Sprues slide down a 35° chute into our granulator, and cut chips sometimes fly back up. We want a hanging barrier that sprues open by their own weight and that falls shut behind them, 300 a year.

The chute is 272 mm wide inside. The barrier hangs against the inner face of its front wall, from four M4 screws at 37 and 110 mm on either side of the middle. A steel strip, 16 mm wide and centred on the screws, clamps it. The wall ends 10 mm below the screws, and from there down the way must be free. The floor lies 269 mm below the screws. It runs on past the barrier, and so screens a gap of up to 60 mm under the hem from the cutters.

Sprues are up to 200 mm across. The lightest are single runners of 28 mm² and about 200 mm long, or some 6 g.

A 6 g runner must open the curtain, so weight and stiffness decide everything. I choose soft PVC sheet, 0.5 mm thick, and slit it into six strips. An inner strip weighs about 42 × 190 × 0.5 mm³ × 1.3 g/cm³ = 5 g. Undivided, the same area would weigh 33 g and would have to move as a whole. Whether every runner gets through remains to be tested.

The curtain is 270 mm wide, which leaves 1 mm at each side of the chute. It hangs 212 mm below the screws, so the gap at the floor is 57 mm, within the 60 mm that the floor screens.

The slits are 3 mm wide and end in a 30 mm head. Their upper ends lie 12 mm below the front wall's edge, so the strips start where they are free to swing. A steel-rule die cuts outline, slits and the four 4.5 mm holes in one stroke.

CAD program (FreeCAD, mm):

```python
"""Curtain. Its strips are light enough for a single sprue to push aside."""

import FreeCAD as App
import Part
from FreeCAD import Vector

CURTAIN_W = 270
CURTAIN_H = 220
CURTAIN_STRIPS = 6
CURTAIN_SCREWS_Y = (-110, -37, 37, 110)
CURTAIN_HEAD, CURTAIN_SLIT = 30, 3  # the least that a steel-rule die cuts
CLAMP_STRIP = (16, 3)
CURTAIN_T = 0.5
CLEAR = {3: 3.4, 4: 4.5, 5: 5.5, 6: 6.6, 8: 9, 10: 11, 12: 13.5}
X = Vector(1, 0, 0)


pitch, top = CURTAIN_W / CURTAIN_STRIPS, CLAMP_STRIP[0] / 2
bottom = top - CURTAIN_H
slit_top = top - CURTAIN_HEAD
r = CURTAIN_SLIT / 2

# The outline runs along the bottom edge, up and down each round-ended slit
edges = []
start = Vector(0, -CURTAIN_W / 2, bottom)
for i in range(1, CURTAIN_STRIPS):
    y = -CURTAIN_W / 2 + i * pitch
    a = Vector(0, y - r, bottom)
    b = Vector(0, y - r, slit_top - r)
    c = Vector(0, y + r, slit_top - r)
    d = Vector(0, y + r, bottom)
    edges += [
        Part.LineSegment(start, a).toShape(),
        Part.LineSegment(a, b).toShape(),
        Part.Arc(b, Vector(0, y, slit_top), c).toShape(),
        Part.LineSegment(c, d).toShape(),
    ]
    start = d
corners = [
    start,
    Vector(0, CURTAIN_W / 2, bottom),
    Vector(0, CURTAIN_W / 2, top),
    Vector(0, -CURTAIN_W / 2, top),
    Vector(0, -CURTAIN_W / 2, bottom),
]
edges += [Part.LineSegment(p, q).toShape() for p, q in zip(corners, corners[1:])]
curtain = Part.Face(Part.Wire(edges)).extrude(X * CURTAIN_T)

for y in CURTAIN_SCREWS_Y:
    curtain = curtain.cut(Part.makeCylinder(CLEAR[4] / 2, CURTAIN_T, Vector(0, y, 0), X))

result = curtain
Part.show(result)
```
